- Job: push two arc magnets apart, each against its side of a motor can, and keep them there in a drop.
- Datum: the shaft's axis, with the magnet poles on x; z runs toward the rear from the can's front face.
- Magnets: from z 5.5 to 41.5. Their facing edges are radial planes, 65° from x, between radii 12 and about 14.5.
- Can: a flat inner face, 13.5 mm from the axis, closes the gap between the magnets.
- Rotor: radius 11.5, turning at up to 15,600 rpm; never touch it.
- Each magnet weighs 25 g, so a 100 g drop loads it with 25 N. It is also glued.
- Fitted from the rear by hand or machine, without fasteners.
- One sits in each of the two gaps: 1,000,000 a year.

The gap narrows toward the shaft, so a round wire pushed into it wedges between the magnet's edge and the can's flat. A hairpin does this at both edges with one piece, and needs only bent spring steel wire.

In 1.2 mm wire, the legs sit 10.7 mm apart, where each touches both the radial edge and the flat. The wire's inner side is then 12.3 mm from the axis, 0.8 mm clear of the rotor. The legs are straight for 10 mm, which spreads the push along the brittle magnet, and they end at the magnets' middle, z 23.5, so that the push doesn't tip them. The round bend joins them and leads the way in. The whole hairpin is 16 mm long, so it stays within the magnets' 36 mm. It is bent wider than it sits, and closing it gives the push. Free, the legs spread from 11.2 mm apart at the bend to 13.4 mm at their ends, centre to centre; closing the ends by 2.7 mm takes about 15 N.

Legs of 20 mm, 12 mm apart at their ends, would give only 2 N, or 4 N on each magnet. To reach half the drop's 25 N, they would have to bear nearly 1,900 N/mm² at the bend. The short legs bear about 1,400 N/mm², two thirds of the strength of 1.2 mm music wire, so the hairpin is bent from that.

The two hairpins together press each magnet outward with about 30 N. That holds it while the glue sets, and against the 25 N of a drop that pulls it toward the shaft. A drop on the motor's rear end drives it along the can instead, where the push gives only some 6 N of friction (at 0.2); there the glue must hold it. Hairpins bent 0.4 mm too narrow would use up nearly all of the 5 N between, so no magnet may be fitted without glue. The glue could carry the whole drop: over some 1,000 mm² of the magnet's back it comes to 0.025 N/mm².

The part in CadQuery (millimetres):

```python
"""Magnet spring, of music wire, drawn as it sits; when free, its legs are 11.2 apart at the bend and 13.4 at their ends.

The origin is the centre of the bend's arc, which lies 12.9 from the shaft's axis, toward the can's flat, at the brief's z 13.5. The legs point to the rear.
"""

import math
import cadquery as cq

CAN_FLATS = 29
CAN_T = 1
MAGNET_ARC = 130
HAIRPIN_WIRE = 1.2
HAIRPIN_LEG = 10  # the legs end at the magnets' middle
HAIRPIN_Y = CAN_FLATS / 2 - CAN_T - HAIRPIN_WIRE / 2  # the magnets' radial edges wedge the legs against the can's flat
HAIRPIN_R = HAIRPIN_Y / math.tan(math.radians(MAGNET_ARC / 2)) - HAIRPIN_WIRE / 2 / math.sin(math.radians(MAGNET_ARC / 2))

path = (
    cq.Workplane("XZ")
    .moveTo(HAIRPIN_R, HAIRPIN_LEG)
    .lineTo(HAIRPIN_R, 0)
    .threePointArc((0, -HAIRPIN_R), (-HAIRPIN_R, 0))
    .lineTo(-HAIRPIN_R, HAIRPIN_LEG)
)
spring = (
    cq.Workplane("XY", origin=(HAIRPIN_R, 0, HAIRPIN_LEG))
    .circle(HAIRPIN_WIRE / 2)
    .sweep(path)
)

result = spring
```
